In the rotating cord joint of a mains appliance, this contact brings up to 1.6 A from a turning brass ring to a soldered lead. Taking the rear face of a fixed plastic plate, 1.5 mm thick, as datum, the ring is 8 mm in diameter, turns about the plate's centre, and is bare from 3.5 to 9.5 mm behind it; it arrives along its axis at assembly and may wander by a few tenths. The plate has a 2.1 mm rivet hole 6.5 mm from the centre and, 2.7 mm to one side of it, a slot of 1.3 x 2.4 mm through which the lead's end must be reached from the front; nothing may stand more than 8.5 mm from the centre on that side of the hole. 100,000 a year.

A part that is both spring and conductor suggests phosphor bronze: 0.25 mm strip, stamped and formed on a multi-slide. A foot under the rivet turns up into an arm 4 mm wide and 6.6 mm long, which lies along the ring.

Free, the arm leans 4° further in than it sits, so the ring pushes it back by 6.6 x sin 4° = 0.46 mm. As a stiffly held cantilever that gives about 2.7 N; the foot's give lowers it. The travel leaves contact when the ring wanders. The arm's end flares out by 45°, to let the ring slide under it at assembly. The lip of the seated arm stands 1.16 mm clear of the ring, and the free arm's lean takes back 8.2 x sin 4° = 0.57 mm, which leaves nearly 0.6 mm for a ring that arrives off centre. A flare of 30° would leave only about 0.15 mm, and a ring a few tenths off centre could butt against the lip.

A tag 2.2 mm wide bends forward through the plate's slot. There it keeps the contact from turning about its single rivet, and its 1.1 mm eye takes the lead. The current stays in one piece of metal and never crosses the riveted joint.

The part in FreeCAD (millimetres):

```python
"""Ring contact, drawn as it sits on the ring. It is formed with the arm leaning 4 degrees further in."""

import FreeCAD as App
import Part
from FreeCAD import Vector
from math import cos, radians, sin

LEAF_T = 0.25
LEAF_R = 0.9
RING_LEAF_R = 0.5
RING_RIVET = 6.5
RIVET_HOLE = 2.1
LEAF_END = 8.2
RING_LEAF_W, RING_LEAF_ARM, RING_LEAF_DIP, RING_LEAF_FLARE = 4, 6.6, 1, 45
TAG_ROOT, TAG_L, TAG_W, TAG_EYE, TAG_EYE_AT = 2.1, 4.2, 2.2, 1.1, 3
SLIP_R = 4


def strip(t, w, start, heading, toward, moves):
    """The strip along a centre line of FEED length and BEND angle, radius."""
    normal = heading.cross(toward)
    across, half = toward * (t / 2), normal * (w / 2)
    corners = [
        start - across - half,
        start + across - half,
        start + across + half,
        start - across + half,
    ]
    section = Part.Face(Part.makePolygon(corners + corners[:1]))
    pieces = []
    for word, size, *rest in moves:
        if word == "FEED":
            pieces.append(section.extrude(heading * size))
            section = section.translated(heading * size)
        else:
            centre = section.CenterOfMass + toward * rest[0]
            pieces.append(section.revolve(centre, normal, size))
            section = section.rotated(centre, normal, size)
            turn = App.Rotation(normal, size)
            heading, toward = turn.multVec(heading), turn.multVec(toward)
    return pieces[0].multiFuse(pieces[1:]).removeSplitter()


LEAF_MID, RING_MID, DIP = LEAF_R + LEAF_T / 2, RING_LEAF_R + LEAF_T / 2, radians(RING_LEAF_DIP)
RING_LEAF_FOOT = LEAF_END - SLIP_R - (RING_MID + LEAF_T / 2 + LEAF_MID * (1 - cos(DIP))) - RING_LEAF_ARM * sin(DIP)
RING_LEAF = [("FEED", RING_LEAF_FOOT), ("BEND", 90 - RING_LEAF_DIP, RING_MID), ("FEED", RING_LEAF_ARM), ("BEND", RING_LEAF_FLARE, LEAF_MID), ("FEED", 1.2)]
TAG = [("FEED", TAG_ROOT), ("BEND", 90, LEAF_MID), ("FEED", TAG_L)]  # the lead is soldered in its eye, so that no current crosses a rivet
TAG_OUT, TAG_UP = TAG_ROOT + LEAF_MID, LEAF_MID + TAG_EYE_AT

eye = Part.makeCylinder(TAG_EYE / 2, 2, Vector(-TAG_OUT - 1, RING_RIVET, LEAF_T / 2 - TAG_UP), Vector(1, 0, 0))
tag = strip(LEAF_T, TAG_W, Vector(0, RING_RIVET, LEAF_T / 2), Vector(-1, 0, 0), Vector(0, 0, -1), TAG).cut(eye)

rivet_hole = Part.makeCylinder(RIVET_HOLE / 2, 2, Vector(0, RING_RIVET, -1))
leaf = (
    strip(LEAF_T, RING_LEAF_W, Vector(0, LEAF_END, LEAF_T / 2), Vector(0, -1, 0), Vector(0, 0, 1), RING_LEAF)
    .fuse(tag)
    .cut(rivet_hole)
    .removeSplitter()
)

result = leaf
Part.show(result)
```
